A welding robot stands on the steel table that carries the welding return current. None of that current may reach the robot's earth, so something must separate the two.

Above is the robot's aluminium foot plate, 300 by 200 mm with 3 mm corner radii. Below is the flat table top. Taking the foot plate's centre as datum, four M16 bolts pass at X ±100 and Y ±50 mm; the holes in the foot plate are 17.5 mm. The bolts are insulated from the table separately, in bores of 28 mm that widen to 31 mm at its top face. The foot plate's rear edge is flush with the table's, and up to 20 mm of overhang is allowed there.

The surface path from foot plate to table must be at least 8 mm, since metal dust settles on it. Hot spatter lands around the edge. A hard stop of the robot tilts the foot plate with 690 N m, and the robot must not rock. We need 300 a year.

Rubber would insulate but let the robot rock, and a thermoplastic could melt under spatter. Phenolic laminate is stiff, insulates and doesn't melt. It is milled from sheet, which needs no tool of its own.

Thickness alone would make a poor surface path: a plate flush with the foot would need 8 mm. I use 4 mm and let the plate stand out 6 mm all round, so the path is 6 + 4 = 10 mm. That gives 312 by 212 mm, with 6 mm corner radii. At the rear, the rim overhangs the table by 6 mm, within the room allowed.

The tilt adds little pressure. Over the foot's area it is 690,000 / (300 × 200² / 6) = 0.35 MPa at the edge.

Four 17.5 mm holes match those in the foot plate, so the bolts drop through both. Here the path falls short: the bolts touch the foot plate, and from a hole's edge along the underside to the table's bore it is only (31 − 17.5) / 2 = 6.75 mm, not 8. Each bolt must get an insulating sleeve with a 0.5 mm wall, from inside the foot plate's hole down to its nut. At 17 mm it still passes the holes, and the path becomes 4 + 6.75 = 10.75 mm.

The model, in FreeCAD:

```python
"""Insulating plate. With the bolts' own insulation it keeps the welding return off the robot's earth.

Spatter doesn't melt it, and its rim makes a creepage path of 10 mm from the foot plate (ADAPTER in the code) to the table."""

import FreeCAD as App
import Part
from FreeCAD import Vector

GRID = 100
ADAPTER_L = 300
ADAPTER_W = 200
ADAPTER_BOLTS = [(x, y) for x in (-GRID, GRID) for y in (-GRID / 2, GRID / 2)]
ADAPTER_HOLE = 17.5
BARRIER_T = 4
BARRIER_RIM = 6
DOWN = Vector(0, 0, -1)


def drill(shape, d, depth, locations):
    """Holes down from the locations."""
    return shape.cut([Part.makeCylinder(d / 2, depth, p, DOWN) for p in locations])


def on_top(z, points):
    return [Vector(x, y, z) for x, y in points]


length = ADAPTER_L + 2 * BARRIER_RIM
width = ADAPTER_W + 2 * BARRIER_RIM
plate = Part.makeBox(length, width, BARRIER_T, Vector(-length / 2, -width / 2, 0))
corners = [e for e in plate.Edges if abs(e.Length - BARRIER_T) < 1e-6]
plate = plate.makeFillet(BARRIER_RIM, corners)
plate = drill(plate, ADAPTER_HOLE, BARRIER_T, on_top(BARRIER_T, ADAPTER_BOLTS))

result = plate
Part.show(result)
```
